- Softens the end stop of a robot's turning foot, one at each end of the swing; 800 a year.
- Datum: the turning axis and the base's underside.
- The base carries a fixed lug from radius 116 to 142 mm, 8.5° to each side of its middle at its foot, which is 51 mm up, 1 mm deep in the base's deck. Its sides lean in by 1.5° and have come in 1.8 mm at its top, 119 mm up.
- The moving lug spans radius 105 to 131 mm and 9° to each side. Its underside is 104 mm up.
- At mid swing the lugs are 180° apart. Contact must come at 156° of swing, 1° past the working range.
- Worst case: an overrun at full speed with the arm stretched out, about 230 J (estimate). It may be replaced afterwards.
- Grease and oil mist are present.

Between the lugs 180 − 156 − 8.5 − 9 = 6.5° is left, so that is the block's angle. It runs from radius 116 to 136 mm, which covers the moving lug's outer 15 mm, and is 14 to 17 mm thick.

If 230 J is taken over some 10 mm of crush, the mean force is 23 kN. No block this small survives that, so I treat it as a part to sacrifice. It is of polyamide 6, which is tough and stands grease.

The lugs press on only 15 x 15 mm of it, about 3.4 cm³ at 15 mm thick. TPU of 95 Shore A takes some 20 J/cm³ there in 10 mm of crush (estimate), so about 70 J, and the other 160 J would go hard into the two lugs. Dry polyamide 6 yields at some 80 MPa (estimate). On 225 mm² that is 18 kN from the start, so the 230 J is used up within 13 mm. The block resists more as it flattens, so some 10 mm is likelier, with a peak of up to 40 kN (estimate). In use it draws water from the air and yields at some 50 MPa (estimate), which is 11 kN. At that force alone the 230 J would take 20 mm, more than the block has, so a moist block relies on getting stiffer. If its force grows in step as its thickness shrinks, it stops the arm in some 11 mm, with a peak of up to 45 kN (estimate). It is harder than TPU, but still springs back from a touch at a tenth of full speed, which brings 2.3 J.

A drop test at 230 J, on dry blocks and on moist ones, must confirm the crush and the peak, and show that the block doesn't split. I ask the designers of both lugs for 50 kN on those 15 x 15 mm, and the block isn't made until both have shown it. A lug that can't needs a stronger metal, not more thickness: each degree added to its side comes off the block's 6.5°.

The shape is one flat outline, 20 mm high, milled from plate; that needs no mould. With its top level with the fixed lug's, it overlaps the moving lug by 15 mm in height. The straight side is glued on with epoxy and set back 1.3 mm, because the lug's face has leaned in that far at the block's underside. With 1.8 mm, the lean at the top, the hard block's lower edge would run 0.5 mm into the lug. The epoxy fills the wedge that is left above, up to 0.5 mm wide. Turned over, the same block serves the other side.

The part in build123d (millimetres):

```python
"""A1 buffer: the block at one end of the swing.

The origin is on the turning axis, level with the block's underside, 99 mm above the base's.
x runs along the fixed lug's side, as it lies at the lug's foot.
"""

import math
from build123d import *

DRAFT = 1.5
SUBTRACT = Mode.SUBTRACT


def polar(r, angle, at=(0, 0)):
    return at[0] + r * math.cos(math.radians(angle)), at[1] + r * math.sin(math.radians(angle))


def taper(height):
    return abs(height) * math.tan(math.radians(DRAFT))


def outline(points, plane=Plane.XY):
    """A face from corners (a, b) or (a, b, radius)."""
    face = Face(Wire.make_polygon([(p[0], p[1], 0) for p in points]))
    for p in points:
        if len(p) > 2 and p[2]:
            face = face.fillet_2d(p[2], [face.vertices().sort_by_distance((p[0], p[1], 0))[0]])
    return face.moved(plane.location)


DECK_TOP = 52
STOP_TOP = 119
A1_BUFFER = (116, 136, 6.5, 20)  # a polyamide block on each side of the base's lug: radii, angle, height. It is met 1 degree past the range


def blank(rim, *cutouts):
    """A flat outline with its holes: each is a list of corners, or (diameter, places)."""
    with BuildSketch() as flat:
        add(outline(rim)) if isinstance(rim, list) else Circle(rim / 2)
        for cutout in cutouts:
            if isinstance(cutout, list):
                add(outline(cutout), mode=SUBTRACT)
            else:
                with Locations(*cutout[1]):
                    Circle(cutout[0] / 2, mode=SUBTRACT)
    return flat.sketch.faces()[0]


def a1_buffer_flat():
    """Its straight side meets the lug at the block's underside. Above that the lug's face leans away, and glue fills the wedge."""
    inner, outer, angle, height = A1_BUFFER
    lean = taper(STOP_TOP - height - DECK_TOP + 1)
    return blank([(inner, -lean), (outer, -lean), polar(outer, angle), polar(inner, angle)])


face = a1_buffer_flat()
thickness = A1_BUFFER[3]

with BuildPart() as piece:
    extrude(face, amount=thickness, dir=(0, 0, 1))

result = piece.part
```
